A cable chain needs a track to roll along on top of a moving bridge. Lengths are from the bridge's middle, depths forward from the module's mounting face.

The module is 780 mm long, including a removable 4 mm plate at each end. Its upper side is flat and reaches forward to 59.5 mm. Two aluminium uprights, 15 mm thick and 124 mm wide, stand behind the mounting face at 325 mm left and right, with their tops flush with the module. Each top has two M4 holes, tapped 8 mm deep and 7.5 mm behind the mounting face: one at the upright's middle, one 20 mm left of it. A cross slide travels past 65 mm ahead.

The chain is 50 mm wide and its centre line is 33 mm forward. Its fixed end has two 4.5 mm holes, 30 mm apart across the chain, 314 mm left of the middle, in lugs 3.5 mm thick. Chain, cables and hoses weigh about 2 kg, and the bridge reverses at 5 m/s². Mist falls on it. 100 a year, please.

The module's upper side already supports the track, so a flat plate is enough: S235, laser-cut and zinc plated, with no bends.

Its thickness comes from the chain's fixed end. The module lies directly beneath, so there is no room for nuts and the plate itself must hold the M4 threads. At 5 mm it gives seven turns. An M4 x 8 screw through a 3.5 mm lug reaches 4.5 mm into it, and stops 0.5 mm short of the module.

The plate is 772 mm long, so both end plates come off without disturbing it. From the back of the uprights it reaches 57.5 mm forward of the mounting face. That supports the chain to within 0.5 mm of its front edge and stays 7.5 mm clear of the cross slide.

Four M4 screws go down into the tops of the uprights, two in each. The plate itself weighs 2.2 kg, so the reversing load is only (2 + 2.2) x 5 = 21 N, and they aren't worked hard. Corners are rounded to 2 mm.

The model, in build123d:

```python
"""X tray. Zero is the bridge's middle, on the module's mounting face and in the plate's underside; forward is -y."""

import math
from collections import namedtuple
from build123d import *

SIDES = (-1, 1)
UP = (0, 0, 1)
PITCH = {3: 0.5, 4: 0.7, 5: 0.8, 6: 1, 12: 1.75}  # ISO 261 coarse threads
CLEAR = {3: 3.4, 4: 4.5, 5: 5.5, 6: 6.6}  # ISO 273 medium clearance holes
LEAD_IN = 0.3
BRACKET_T = 5
Module = namedtuple("Module", "name length width height lid rail")  # lid, rail: from the middle to the lid's edge and to each rail
X_MODULE = Module("X", 780, 114, 70.5, 40, 35)
WALL_TOP = 59.5
CAP_T = 4
Y_X, Y_FRONT, Y_POSE = 325, 145, 460
UPRIGHT_T = 15
CHAIN_SCREWS = (30, 26)
X_CHAIN_Y = 572
X_CHAIN_ENDS = (-288, -70)
BRIDGE_Y = Y_FRONT + Y_POSE
Holes = namedtuple("Holes", "kind d out spots depth through head pitch", defaults=(True, None, None))


def clearance(m, out, spots, depth, counterbore=None):
    return Holes("drill", CLEAR[m], out, spots, depth, True, counterbore)


def tapped(m, out, spots, depth, through=False, pitch=None):
    return Holes("tap", m, out, spots, depth, through, None, pitch or PITCH[m])


def drilled_depth(holes):
    """How deep the drill goes ahead of the tap or reamer in a blind hole."""
    return holes.depth + {"drill": 0, "ream": 0.6, "tap": 2 * (holes.pitch or 0)}[holes.kind]


def core_d(holes):
    """The drill ahead of the tap or reamer."""
    reaming_stock = 0.2 if holes.d <= 13 else 0.25
    return round(holes.d - {"drill": 0, "ream": reaming_stock, "tap": holes.pitch}[holes.kind], 2)


def drill(*patterns):
    """Cuts patterns of holes into the part being built."""
    for holes in patterns:
        cut = dict(align=(Align.CENTER, Align.CENTER, Align.MAX), mode=Mode.SUBTRACT)
        with Locations(*[Plane(spot, z_dir=holes.out) for spot in holes.spots]):
            Cylinder(holes.d / 2, holes.depth, **cut)
            if holes.kind != "drill" and not holes.through:
                Cylinder(core_d(holes) / 2, drilled_depth(holes), **cut)
            if holes.kind == "drill" and not holes.through:
                with Locations((0, 0, -holes.depth)):
                    Cone(0, holes.d / 2, 0.3 * holes.d, **cut)
            if isinstance(holes.head, tuple):
                Cylinder(holes.head[0] / 2, holes.head[1], **cut)
            elif holes.head or holes.kind == "ream":
                mouth = holes.head or holes.d + 2 * LEAD_IN
                Cone(holes.d / 2, mouth / 2, (mouth - holes.d) / 2, **cut)


def across(width):
    return -width / 2, width / 2


def outline(points):
    """A face through corners (x, y); a third number rounds that corner."""
    runs = []
    for before, corner, after in zip(points[-1:] + points[:-1], points, points[1:] + points[:1]):
        at = Vector(corner[:2])
        if len(corner) == 2:
            runs.append([at])
            continue
        a, b = (Vector(before[:2]) - at).normalized(), (Vector(after[:2]) - at).normalized()
        half = math.acos(a.dot(b)) / 2
        reach, inset = corner[2] / math.tan(half), corner[2] / math.sin(half) - corner[2]
        runs.append([at + a * reach, at + (a + b).normalized() * inset, at + b * reach])
    edges = []
    for run, following in zip(runs, runs[1:] + runs[:1]):
        edges += [Edge.make_three_point_arc(*run)] if len(run) == 3 else []
        edges += [Edge.make_line(run[-1], following[0])] if (run[-1] - following[0]).length > 1e-6 else []
    face = Face(Wire(edges))
    return face if face.normal_at().Z > 0 else -face


def rounded(xs, ys, r):
    return outline([(xs[0], ys[0], r), (xs[1], ys[0], r), (xs[1], ys[1], r), (xs[0], ys[1], r)])


def rise(face, z0, z1, mode=Mode.ADD):
    """Extrudes a plan (x, y) along z."""
    extrude(face.moved(Location((0, 0, z0))), amount=z1 - z0, dir=UP, mode=mode)


TRAY_SCREW_X = 20
X_TRAY_HOLES = [clearance(4, UP, [(s * Y_X + x, UPRIGHT_T / 2, BRACKET_T) for s in SIDES for x in (-TRAY_SCREW_X, 0)], BRACKET_T),
                tapped(4, UP, [(X_CHAIN_ENDS[0] - CHAIN_SCREWS[1], X_CHAIN_Y - BRIDGE_Y + s * CHAIN_SCREWS[0] / 2, BRACKET_T) for s in SIDES],
                       BRACKET_T,
                       True)]

with BuildPart() as part:
    rise(rounded(across(X_MODULE.length - 2 * CAP_T), (-WALL_TOP + 2, UPRIGHT_T), 2), 0, BRACKET_T)
    drill(*X_TRAY_HOLES)

result = part.part
```
